Front and back of a toy robot's drum-shaped body each wear the same decorative armour skirt, which also keeps a small floor roller in place: 200,000 a year. From the floor under the axle (mm, x outward, z up), the drum is round about z 49, with a radius of 39.3 up to y ±20 that swells to 40.7 at y ±36; the upper half's radius is 0.45 larger. Its lower half offers two 4.8 posts that end at z 6.6, at x 25, y ±10, for 2.3 tapping screws with heads 1.9 high, and two notches at its seam, z 53.5, between y 21.4 and 26.1 on each side, under the upper half's 1.5 wall. The roller, 15 across and 4.4 wide, turns at x 34, z 7.7 on a 2 × 16 pin whose slot is open downward; at the back, springs push the pin down with 1.1 N. The skirt has to clear a 3 mat edge and take bumps against furniture.

I mould it in ABS as a hollow shell with 1.5 walls, drawn straight forward, so feathers, badge and beads all form in the mould's face. The back edge follows the drum with a gap of 0.1.

Two tabs lie in the drum's notches, and their hooks rise 2.5 behind the upper half's wall, so only the bottom needs screws. Those two holes are round and closed, and the screws hold the skirt by their shanks; each costs a small slide from below. The floor lies 5 above the ground and the screw heads under it reach down to 3.2, which clears the mat by 0.2. The floor's inner face comes just under the roller's pin and shuts the pin's slot. The roller looks out through a slot 5.2 wide at the front, which widens toward the back by 3° a side so that the core draws out.

The part in build123d (millimetres):

```python
"""Skirt."""

import math
from functools import cache
from build123d import *

AXLE_Z = 49
WALL = 1.5
PIN_DRAFT = 0.6
SHUT_DRAFT = 3  # of windows and notches, beside which the mould's halves shut on each other
SEAM = 0.05  # each half stands back so far at its rim, so that the bosses meet first
RELIEF = 0.6  # panel steps
COVE = WALL / 2
FAR = 150
CLEAR_D = 2.5
PLAN, FRONT, SIDE = Plane.XY, Plane.YZ, Plane.XZ
FORWARD = (1, 0, 0)
DOWN = (0, 0, -1)
BOTH = (1, -1)


def slope(degrees):
    return math.tan(math.radians(degrees))


def flipped(outline, axis=0):
    """The outline with its first (0) or second (1) coordinate turned round."""
    return [(*((-u, v) if axis == 0 else (u, -v)), *crown) for u, v, *crown in outline]


def mirrored(half, crowns=(), axis=0):
    """A whole outline from one half. crowns: of the side that first crosses the middle, of each side between, and of the last crossing."""
    crowns = crowns or [0] * (len(half) + 1)
    near = [(*corner, crown) for corner, crown in zip(half, crowns[1:])]
    far = flipped([(*corner, crown) for corner, crown in zip(half, crowns)], axis)[::-1]
    return (near if half[-1][axis] else near[:-1]) + (far if half[0][axis] else far[:-1])


def mirrored_rows(rows, crowns=(), axis=1):
    return [(height, mirrored(half, crowns, axis)) for height, half in rows]


def oblong(u0, u1, v0, v1):
    return [(u0, v0), (u1, v0), (u1, v1), (u0, v1)]


def sides(outline):
    """Start, end, crown and outward normal of each side."""
    points = [Vector(*corner[:2]) for corner in outline]
    pairs = list(zip(points, points[1:] + points[:1]))
    out = Vector(0, 0, math.copysign(1, sum(a.cross(b).Z for a, b in pairs)))
    return [(a, b, corner[2] if len(corner) > 2 else 0, (b - a).cross(out).normalized()) for (a, b), corner in zip(pairs, outline)]


def shrunk(outline, steps):
    """The outline with its sides moved inward, all by one step or each by its own."""
    rim = sides(outline)
    steps = steps if isinstance(steps, list) else [steps] * len(rim)
    lean = lambda a, b, crown, normal, end: (normal + (b - a).normalized() * end * math.tan(2 * math.atan(2 * crown / (b - a).length))).normalized()
    points = []
    for k, side in enumerate(rim):
        m, n = lean(*rim[k - 1], 1), lean(*side, -1)
        sine = m.cross(n).Z
        if abs(sine) < 0.3:
            points.append(side[0] - (m + n) * ((steps[k - 1] + steps[k]) / 2 / (1 + m.dot(n))))
        else:
            points.append(side[0] - Vector(steps[k - 1] * n.Y - steps[k] * m.Y, steps[k] * m.X - steps[k - 1] * n.X) / sine)
    return [(p.X, p.Y, crown * (q - p).length / (b - a).length) for p, q, (a, b, crown, _) in zip(points, points[1:] + points[:1], rim)]


def section(plane, outline):
    at = plane.from_local_coords
    return Face(Wire([Edge.make_three_point_arc(at(a), at((a + b) / 2 + normal * crown), at(b)) if crown else Edge.make_line(at(a), at(b)) for a, b, crown, normal in sides(outline)]))


def lofted(plane, rows, inset=0, ruled=True):
    """A body through rows; ruled leaves a crease at each row."""
    sections = []
    for k, (height, outline) in enumerate(rows):
        (low, below), (high, above) = rows[max(k - 1, 0)], rows[min(k + 1, len(rows) - 1)]
        leans = [(q[0] + q[1] - p[0] - p[1]).dot(own[3]) / 2 / (high - low) for own, p, q in zip(sides(outline), sides(below), sides(above))]
        sections.append(section(plane.offset(height), shrunk(outline, [inset * math.hypot(1, lean) for lean in leans])))
    with BuildPart() as body:
        loft(sections, ruled=ruled)
    return body.part


def prism(plane, outline, start=-FAR, end=FAR, inset=0, draft=0, true_at=None):
    """The outline drawn from start to end, narrowing by the draft; it has its own size at start, or at true_at."""
    if not draft:
        return Solid.extrude(section(plane.offset(start), shrunk(outline, inset)), plane.z_dir * (end - start))
    past = 0 if true_at is None else abs(true_at - start)
    return lofted(plane, [(start, shrunk(outline, inset - past * slope(draft))), (end, shrunk(outline, inset + (abs(end - start) - past) * slope(draft)))])


def turned(plane, outline, inset=0):
    """The outline (radius, height) revolved about the plane's normal."""
    return Solid.revolve(section(SIDE, shrunk(outline, inset) if inset else outline), 360, Axis.Z).moved(Location(plane))


def rod(plane, d, start, end, draft=0):
    """A round bar along the plane's normal that narrows from start to end by the draft."""
    return turned(plane, [(0, start), (d / 2, start), (d / 2 - abs(end - start) * slope(draft), end), (0, end)])


def beyond(plane, height=0):
    """All that lies behind the plane, up to that height."""
    return prism(plane, oblong(-2 * FAR, 2 * FAR, -2 * FAR, 2 * FAR), -FAR, height)


def facing(point, way):
    return Plane(origin=point, z_dir=way)


def corners(body, hollow):
    """The edges in which two faces meet sharply: the inside corners if hollow, else the outside edges."""
    faces = {}
    for face in body.faces():
        for edge in face.edges():
            faces.setdefault(edge, []).append(face)
    normals = {edge: [face.normal_at(edge @ 0.5) for face in pair] for edge, pair in faces.items() if len(pair) == 2 and edge.length > 0.2}
    return [edge for edge, (m, n) in normals.items() if m.get_angle(n) > 50 and (m.cross(n).dot(edge % 0.5) < 0) == hollow]


def runs_on(edge, other):
    """Whether the two edges meet end to end without a sharp turn."""
    return any((edge @ s - other @ t).length < 0.01 and (edge % s).get_angle(other % t * (1 if s != t else -1)) < 42 for s in (0, 1) for t in (0, 1))


def coved(body, places, radius=COVE):
    """Rounds the inside corner that passes nearest to each place, as far as it runs."""
    with BuildPart() as piece:
        add(body)
        sharp = corners(piece.part, hollow=True)
        chosen = list(dict.fromkeys(min(sharp, key=lambda edge: edge.distance_to(place)) for place in places))
        for edge in chosen:
            chosen += [other for other in sharp if other not in chosen and runs_on(edge, other)]
        fillet(chosen, radius)
    return piece.part


def both_sides(places):
    return [(x, way * y, z) for x, y, z in places for way in BOTH]


NOSE_D = 9
DRUM_SEAM = NOSE_D / 2
DRUM_LEAN = 2
DRUM = [(39.3, 20), (40.7, 36), (40.8, 40), (39.4, 41), (37, 53)]  # radius, y
DRUM_CROWNS = (0, -0.3, 0, 0, 0.2, 0)
DRUM_SWELL = 0.45  # the upper half is so much larger, to meet the lower half's draft at the seam
ROLLER_W = 4.4
SKIRT_FLOOR, SKIRT_BACK = 5, 19.5
SKIRT_SEATS = [facing((25, way * 10, SKIRT_FLOOR + 0.1 - AXLE_Z), DOWN) for way in BOTH]
HORN_TAB, TAB_T, TAB_HOOK = (21.5, 26), 1.5, (35.8, 37.4, 2.5)  # the hook rises behind the upper drum's wall: back, front and height


@cache
def drum_barrel(side, inset):
    """The barrel of one half: the upper one goes all the way round; the lower one runs on along its tangents, past the axle and up to the seam."""
    ends = [(0, DRUM[-1][1]), (0, -DRUM[-1][1])]
    skin = mirrored([(r + DRUM_SWELL * (side > 0), y) for r, y in DRUM], DRUM_CROWNS, 1)
    profile = section(PLAN, shrunk([*ends, *skin[len(DRUM):], *skin[:len(DRUM)]], [0, 0, *[inset] * (len(skin) - 1), 0]))
    if side > 0:
        return Solid.revolve(profile, 360, Axis.Y)
    start = profile.rotate(Axis.Y, DRUM_LEAN)
    wall = Solid.extrude(start, Vector(slope(DRUM_LEAN), 0, 1) * 14)
    return Solid.revolve(start, 180 - 2 * DRUM_LEAN, Axis.Y) + wall + wall.mirror(Plane.YZ) + prism(SIDE, [(0, 0), (1, 13), (-1, 13)], -55, 55)


WINGS = mirrored([(10.5, 35.5), (17, 39.5), (18, 48), (20, 53.4), (27, 53.4), (27, 41), (35, 25), (34, 21), (27, 16.5)])
WINGS_FACE = mirrored_rows([(14, [(42, 0), (41, 38), (10, 38)]), (38, [(43.7, 0), (43, 38), (10, 38)]), (55, [(43, 0), (42.5, 38), (10, 38)])])
FEET = mirrored([(22, 23), (26.5, 16), (26.5, 9.8), (23.5, 7.3)])
FEET_FLARE = [-3, -3, -1.5, -0.5, -1.5, -3, -3, -0.5]
FEET_PLAN = mirrored([(40, 17), (39, 23), (35.5, 29.5), (10, 40)], axis=1)
KEEL = mirrored([(6.5, 40.5), (10.5, 34.5), (13.5, 27), (17, SKIRT_FLOOR)])
KEEL_SIDE = [(10, 0), (39.5, 0), (45, 27), (44, 43), (10, 43)]
BIB = mirrored([(4, 30.5), (10.5, 26), (13.5, 14), (8.5, 7.5)])
BIB_SIDE = [(10, 0), (44.5, 0), (47.3, 26), (45, 33), (10, 33)]
LOUVRES, LOUVRE = (13.5, 18.5, 23.5), (12, 2.6)
BADGE_Z, BADGE_D = 35.3, 9
FEATHERS = [[(26.5, 40.5), (29, 35.5), (19.5, 28.5), (17.5, 33)], [(29.5, 34.5), (31.5, 30.5), (22, 23), (20, 27.5)], [(32, 29.5), (34, 25), (33, 22), (27, 18), (22.5, 22)]]
QUILL = [(9, 32.5), (10.3, 33), (13, 27.5), (11.7, 27)]
TALONS = [[(18.7, 27.5), (17, 29.3), (13, 24.3), (15.2, 24)], [(19.6, 23), (13.6, 22.6), (14, 20.5), (18.4, 20)]]
FANG = [(11.5, 13), (13.3, 7), (7.5, 5.8), (6.5, 9)]
KEEL_BEAD = [(11.7, 27), (13, 27.5), (16.4, 6), (15.1, 6)]
SKIRT_COVES = [(43, 0, 38.5), *both_sides([(43, 7.5, 36), (41, 30, 31.5), (40, 29.5, 20), (27.5, 26.5, 11), (44, 10, 11.5), (39.5, 8.5, 6.5)])]  # behind keel, wings, feet and bib


@cache
def skirt_body(inset):
    with BuildPart() as body:
        add(prism(FRONT, WINGS, SKIRT_BACK - 2, 46, inset, 2, 42) & lofted(PLAN, WINGS_FACE, inset))
        add(lofted(FRONT, [(SKIRT_BACK - 2, shrunk(FEET, FEET_FLARE)), (41, FEET)], inset) & prism(PLAN, FEET_PLAN, inset=inset))
        add(prism(FRONT, KEEL, SKIRT_BACK - 2, 46, inset, PIN_DRAFT) & prism(SIDE, KEEL_SIDE, inset=inset))
        add(prism(FRONT, BIB, 36, 48, inset, 3, 46) & prism(SIDE, BIB_SIDE, inset=inset))
    return body.part


def roller_slot():
    return prism(FRONT, oblong(-ROLLER_W / 2 - 0.4, ROLLER_W / 2 + 0.4, 0, 9.5), 48, 15, draft=-SHUT_DRAFT, true_at=44)


def skirt_holes():
    """Shut all round, so that the screws hold the skirt by their shanks; a slide forms each"""
    return [Pos(Z=AXLE_Z) * rod(seat, CLEAR_D, 1, -WALL - 0.1) for seat in SKIRT_SEATS]


@cache
def make_skirt():
    on_floor = Location((0, 0, AXLE_Z))
    feathers = [prism(FRONT, outline, 40, 46, draft=3) & lofted(PLAN, WINGS_FACE, -1) for feather in FEATHERS for outline in (feather, flipped(feather))]
    quills = [prism(FRONT, outline, 43, 45.6) for outline in (QUILL, flipped(QUILL))]
    badge = turned(facing((43.5, 0, BADGE_Z), FORWARD), [(0, 0), (BADGE_D / 2, 0), (BADGE_D / 2, 1), (BADGE_D / 2 - 1, 2.2, 0.1), (1.2, 2.8), (0, 2.8)])
    top, (back, front, high) = AXLE_Z + DRUM_SEAM - SEAM, TAB_HOOK
    tab = [(42, top - TAB_T), (back, top - TAB_T + 0.1), (back, top + high), (front, top + high - 0.1), (front, top), (42, top - 0.08)]
    tabs = [prism(SIDE, tab, way * HORN_TAB[0], way * HORN_TAB[1]) for way in BOTH]
    talons = [prism(FRONT, outline, 41, 44, draft=3) & lofted(PLAN, WINGS_FACE, -RELIEF) for talon in TALONS for outline in (talon, flipped(talon))]
    fangs = [prism(FRONT, outline, 39.5, 43.5, draft=8) for outline in (FANG, flipped(FANG))]
    beads = [prism(FRONT, outline, 39, 45.5, draft=PIN_DRAFT) & prism(SIDE, KEEL_SIDE, inset=-0.4) for outline in (KEEL_BEAD, flipped(KEEL_BEAD))]
    with BuildPart() as skirt:
        add([skirt_body(0), *feathers, *quills, badge])
        add([*talons, *fangs, *beads])
        add([skirt_body(WALL), on_floor * drum_barrel(-1, -0.1), beyond(FRONT, SKIRT_BACK)], mode=Mode.SUBTRACT)
        add(tabs)
        with BuildPart(mode=Mode.SUBTRACT):
            with BuildSketch(FRONT.offset(40)):
                with Locations(*[(0, z) for z in LOUVRES]):
                    Rectangle(*LOUVRE)
            extrude(amount=10)
            add(prism(SIDE, BIB_SIDE, inset=RELIEF), mode=Mode.SUBTRACT)
        add([roller_slot(), *skirt_holes()], mode=Mode.SUBTRACT)
    return coved(skirt.part, SKIRT_COVES)


result = make_skirt()
```
